A cabinet 1540 mm wide and 960 mm deep, with a welded frame of steel tube, has to be closed on top, where its rails form a level border 60 mm wide. From the left front corner (x to the right, y to the back), a 100 mm exhaust flue is put in from above at (560, 790) and held by a 140 mm flange with three M4 screws on a 122 mm circle, and a signal tower of 0.3 kg stands at (1460, 45) on three M4 screws on a 70 mm circle, its cable going down at (1444, 69); one screw of each circle points to the back. Under the tower's two front screws the frame has room for nuts: the front rail has a 10 mm hole in its top at (1429.7, 27.5), and the right front post, a 60 mm square tube, is open at the top. Hangers for a thin gas tube and a hydrogen detector are the only other load, and 100 cabinets are built a year.

The whole top is one flat S235 sheet, 1540 × 960 × 2 mm, laser-cut, stitch-welded to the rails and coated with the frame. It carries next to nothing, so weight decides the thickness: 1.54 × 0.96 × 2 × 7.85 = 23 kg, and 3 mm would add 12 kg at the highest point of the cabinet.

Two millimetres give an M4 screw fewer than three turns, so six 5.4 mm holes take self-clinching nuts. They are pressed in before the roof is welded on. Two of the tower's nuts end up inside the frame's tubes, where no spanner could hold a loose one.

The flue's hole is 103 mm wide. That leaves 1.5 mm round the tube, and the flange covers the gap. The tower's cable has an 18 mm hole that starts just where the front rail ends, so the cable drops straight into the cabinet.

The model, in CadQuery:

```python
"""Roof."""

import cadquery as cq

WIDTH = 1540
DEPTH = 960
TUBE_R = 4
ROOF_T = 2
CLINCH_HOLES = {4: 5.4, 6: 8.7}  # for self-clinching nuts, by thread
TOWER, TOWER_SCREWS = (1460, 45), 35
TOWER_LEAD = (-16, 24)
RISER_Y = 700
STICK_PLATE = (50, 280, 6)
GAS_BOX_X = 670
GAS_BOX_Y = RISER_Y - STICK_PLATE[2]
FLUE_AT = (-110, 96)
FLUE_D = 100
FLUE_SCREWS = 122

FLUE = (GAS_BOX_X + FLUE_AT[0], GAS_BOX_Y + FLUE_AT[1])

roof = (
    cq.Workplane("XY")
    .box(WIDTH, DEPTH, ROOF_T, centered=False)
    .edges("|Z")
    .fillet(TUBE_R)
)

roof = (
    roof.faces(">Z")
    .workplane(origin=(*TOWER, ROOF_T))
    .polarArray(TOWER_SCREWS, 90, 360, 3)
    .hole(CLINCH_HOLES[4])
    .faces(">Z")
    .workplane(origin=(*TOWER, ROOF_T))
    .pushPoints([TOWER_LEAD])
    .hole(18)  # the signal tower's cable
)

roof = (
    roof.faces(">Z")
    .workplane(origin=(*FLUE, ROOF_T))
    .polarArray(FLUE_SCREWS / 2, 90, 360, 3)
    .hole(CLINCH_HOLES[4])
    .faces(">Z")
    .workplane(origin=(*FLUE, ROOF_T))
    .hole(FLUE_D + 3)  # the exhaust flue
)

result = roof
```
